Please design the middle top member of the lower frame section of a panel-washing robot. Measure from its low end, y = 0; it runs to the section joint at y = 1250. Cross members 20 mm square meet it flush at top and bottom, at 10, 205, 912 and 1110 on the left and 10, 205, 1005 and 1240 on the right. The drive bogie hangs beneath at 126 and 229 and pushes up with 150 N at each place. A water manifold hangs at 1060, a water filter at 735 and a lamp at 980, each under 0.5 kg. A battery, 4 kg with its carrier, is held along the right side from 260 to 670.

On top, an electrics box is held down at 264 and 540 by M5 thumb screws that reach 9 mm below the top face. They are undone for service. The whole frame is carried by hand, so weight counts. It works outdoors in wash water. We need 20 a year.

The cross members set a 20 mm outside size, so I use stock 20 x 20 x 1.5 square tube in 6061-T6, sawn to 1250 mm and TIG-welded to its neighbours. It weighs about 0.37 kg, where solid bar would weigh 1.35 kg.

The worst bending is between the cross members at 10 and 205, with 150 N at 126. That gives 150 x 116 x 79 / 195 = 7.0 N m. The tube's section modulus is 637 mm³, so the stress is 11 MPa, low even beside a weld. The battery and the box bend it less, further along.

A 1.5 mm wall holds fewer than two turns of an M5 thread, too few for screws that are undone often. The top wall therefore gets two 7 mm holes, at 264 and 540, for flush M5 rivet nuts. There are no other holes: everything else is welded to plain faces.

The model, in CadQuery:

```python
"""Lower centre rail. The brief's y runs along z here, from the low end at z = 0; the top wall faces +y."""

import cadquery as cq

TUBE = 20
TUBE_WALL, TUBE_R = 1.5, 0.5
JOINT = {-1: 1120, 1: 1250}  # from each end to the stepped joint, left and right
RIVET_NUT = (7, 5, 12)
BOX_Y = (402, 2882)
STRAP_Y = 138


def make_tube(length, nuts=()):
    """Square tube along z; nuts: where its top wall takes a rivet nut."""
    bore = TUBE - 2 * TUBE_WALL
    return (
        cq.Workplane("XY")
        .rect(TUBE, TUBE)
        .extrude(length)
        .edges("|Z")
        .fillet(TUBE_R)
        .cut(cq.Workplane("XY").rect(bore, bore).extrude(length))
        .copyWorkplane(cq.Workplane("XZ", origin=(0, TUBE / 2, 0)))
        .pushPoints([(0, z) for z in nuts])
        .circle(RIVET_NUT[0] / 2)
        .cutBlind(2 * TUBE_WALL)
    )


def strap_places(box, start):
    return [BOX_Y[box] + y - start for y in (-STRAP_Y, STRAP_Y)]


result = make_tube(JOINT[1], strap_places(0, 0))
```
